Close the palm side of a powered prosthetic hand, under its glove. Coordinates: X forward from the forearm's end, Y toward the little finger, Z out of the hand's back, zero on the wrist axis.

A back cover meets this part at Z 2. Two 2.2 mm tapping screws come from that side at (21, 10) and (86, 3) to Z -2.5, through a metal plate whose underside is at Z 4.5 and 7.5. Finger drives hang down to Z -8.2. The plate's foot fills the hand up to X 10.5.

The thumb's base turns about Y -15, Z -23. Its tail sweeps a 13.2 mm radius from X 11.5 to 25, its stud runs to X 37, and its lead passes at Y -25, Z -11. The cover must come off with the thumb out to minus Y. Fingers fold over its front edge from knuckles at (94, -27), (102, -7), (96, 15) and (85.5, 32). The glove allows Z -18 at X 30 and -12 at X 94. Yearly quantity 120.

This shell has to fill the glove while leaving a large, odd-shaped gap for the thumb. Sintered PA12 with a 1.5 mm wall does that, and 120 a year would not repay a mould.

Two posts, 5.4 mm across, rise to the metal plate at its two different heights. Their 1.8 mm holes are 12 mm deep, and the screws bite 7 mm in one and 10 mm in the other, so no inserts are needed.

A 14.5 mm radius opening clears the thumb's base by 1.3 mm and runs on to X 41, past the stud. A second, offset circle widens it for the thumb's lead. On the thumb side everything beyond Y -25 is cut away up to X 54, so the cover lifts off past the thumb. It starts at X 11.5, clear of the foot, and stops 12.5 mm behind the knuckle axes to leave room for folding fingers.

The part in CadQuery (millimetres):

```python
"""Palm cover."""

import math
import cadquery as cq

FRICTION_T = 1
HUB_D = 55
HUB_FACE = 4.5
PALM_ROWS = ((4.8, -27, 26, -26, 26, 2, 0), (16, -33, 31, -24, 25, 2.4, 0), (30, -39, 36, -19, 24, 3, 0), (45, -41, 40, -14, 23, (3.6, 4.5), 0),
             (60, -42, 42, -13, 22, (3.8, 5), 0), (76, -43, 46, -13, 21, (4, 5), 0), (94, -45, 46, -13, 19, (4.5, 5), 0), (118, -43, 45, -12, 15, 5, 0))
CLOTH, COVER_WALL, COVER_SEAM = 0.8, 1.5, 2
COVER_BOSSES, THUMB_WEB = ((21, 10), (86, 3)), (54, -25)
KNUCKLE_Z = 5
KNUCKLES = {"index": (94, -27, 0), "middle": (102, -7, 3), "ring": (96, 15, 6), "little": (85.5, 32, 9)}  # X, Y, fan angle
CARRIER_TOP = 2.5
CHASSIS_Z = KNUCKLE_Z + CARRIER_TOP
FOOT_T = 6
NECK_Z = CHASSIS_Z - 3
SWING_AT = (-15, -23)
BASE_FROM = HUB_FACE + FOOT_T + FRICTION_T
IN_HAND = {name: cq.Location((x, y, KNUCKLE_Z), (0, 0, 1), fan) for name, (x, y, fan) in KNUCKLES.items()}


def spot(frame, x=0, y=0, z=0):
    return (frame * cq.Location((x, y, z))).toTuple()[0]


def section(x, y0, y1, z0, z1, n, mid):
    """The outline across X at x: y0 to y1 wide at height mid, z0 to z1 high. n: (above, below), 2 an ellipse, 6 nearly square."""
    y, half, edges = (y0 + y1) / 2, (y1 - y0) / 2, []
    for high, power in zip((z1 - mid, z0 - mid), n):
        turns = [k * math.pi / 400 for k in range(401)]
        rise = [abs(math.sin(t)) ** (2 / power) if 0 < k < 400 else 0 for k, t in enumerate(turns)]
        fine = [cq.Vector(x, y + half * math.copysign(abs(math.cos(t)) ** (2 / power), math.cos(t)), mid + high * r) for t, r in zip(turns, rise)]
        run = [0]
        for a, b in zip(fine, fine[1:]):
            run.append(run[-1] + (b - a).Length)
        spots = [(sum(r <= s for r in run) - 1, s) for s in (run[-1] * k / 12 for k in range(1, 12))]
        points = [fine[0], *(fine[i] + (fine[i + 1] - fine[i]) * ((s - run[i]) / (run[i + 1] - run[i])) for i, s in spots), fine[-1]]
        ways = [cq.Vector(0, 0, up * high).normalized() * (run[-1] / 12) for up in (1, -1)]
        edges.append(cq.Edge.makeSpline(points, tangents=ways, parameters=list(range(13)), scale=False))
    return cq.Wire.assembleEdges(edges)


def even(rows, count):
    """Rows at even steps, on curves that pass through the given ones and never overshoot them."""
    flat = [(*r[:5], *(r[5] if isinstance(r[5], tuple) else (r[5], r[5])), r[6]) for r in rows]
    steps = [math.hypot(b[0] - a[0], max(abs(v - u) for u, v in zip(a[1:5], b[1:5]))) for a, b in zip(flat, flat[1:])]
    rates = [[(v - u) / h for u, v in zip(a, b)] for a, b, h in zip(flat, flat[1:], steps)]
    slopes = [rates[0], *([2 * p * q / (p + q) if p * q > 0 else 0 for p, q in zip(a, b)] for a, b in zip(rates, rates[1:])), rates[-1]]
    out = []
    for i in range(count):
        s, k = i * sum(steps) / (count - 1), 0
        while k < len(steps) - 1 and s > steps[k]:
            s, k = s - steps[k], k + 1
        t, h = s / steps[k], steps[k]
        r = [(1 + 2 * t) * (1 - t) ** 2 * a + t * (1 - t) ** 2 * h * p + t * t * (3 - 2 * t) * b + t * t * (t - 1) * h * q
             for a, b, p, q in zip(flat[k], flat[k + 1], slopes[k], slopes[k + 1])]
        out.append((*r[:5], (r[5], r[6]), r[7]))
    return out


def body(rows, wall, past=1.0):
    """What lies wall deep inside a smooth solid along X through rows (x, y0, y1, z0, z1, n, mid); it runs past the open ends."""
    near = [(rows[max(k - 1, 0)], rows[min(k + 1, len(rows) - 1)]) for k in range(len(rows))]
    rows = [(r[0], *(r[i] + wall * math.hypot(1, (b[i] - a[i]) / (b[0] - a[0])) * (1 if i % 2 else -1) for i in range(1, 5)), *r[5:])
            for r, (a, b) in zip(rows, near)]
    rows[0] = (rows[0][0] - past, *rows[0][1:])
    rows[-1] = (rows[-1][0] + past, *rows[-1][1:])
    return cq.Solid.makeLoft([section(*r) for r in even(rows, len(rows) + 3)])


def beyond_knuckles(reach):
    """All that lies further out than a line which keeps that far in front of the knuckles."""
    line = [spot(f, reach, y)[:2] for f in IN_HAND.values() for y in (-8.6, 8.6)]
    return (
        cq.Workplane("XY")
        .polyline([(line[0][0], -60), (140, -60), (140, 60), (line[-1][0], 60), *line[::-1]])
        .close()
        .extrude(40, both=True)
    )


def palm_shell(outside, inside, reach):
    """The palm half of a layer of the hand."""
    above = cq.Workplane("XY", origin=(60, 0, COVER_SEAM)).box(200, 200, 60, centered=(True, True, False))
    return (
        cq.Workplane("XY", obj=body(PALM_ROWS, outside, past=0))
        .cut(cq.Workplane("XY", obj=body(PALM_ROWS, inside, past=0.2)))
        .cut(above)
        .cut(beyond_knuckles(reach))
    )


COVER_OUT, COVER_IN = CLOTH + 0.1, CLOTH + 0.1 + COVER_WALL
PALM_SEATS = [(*at, z) for at, z in zip(COVER_BOSSES, (NECK_Z, CHASSIS_Z))]


def cover_bosses(seats):
    return (
        cq.Workplane("XY")
        .pushPoints(seats)
        .cylinder(40, 2.7, direct=cq.Vector(0, 0, -1), centered=(True, True, False))
        .intersect(cq.Workplane("XY", obj=body(PALM_ROWS, COVER_OUT + COVER_WALL / 2)))
    )


def thumb_room():
    """The palm's opening for the thumb's base and its lead."""
    y, z = SWING_AT
    base = cq.Workplane("YZ").moveTo(y, z).circle(14.5).extrude(41)
    lead = cq.Workplane("YZ").moveTo(y - 10, z + 3).circle(11).extrude(41)
    return base.union(lead)


# the cover comes off past the thumb
thumb_way = (
    cq.Workplane("XY", origin=(0, THUMB_WEB[1] - 20, 0))
    .box(2 * THUMB_WEB[0], 40, 40)
    .edges("|Z")
    .fillet(5)
)

cover = (
    palm_shell(COVER_OUT, COVER_IN, -12.5)
    .union(cover_bosses(PALM_SEATS))
    .pushPoints(PALM_SEATS)
    .hole(2 * 0.9, 12)
    .cut(thumb_room())
    .cut(cq.Workplane("XY").box(2 * BASE_FROM, 2 * HUB_D, 2 * HUB_D))  # room for the chassis' foot
    .cut(thumb_way)
)

result = cover
```
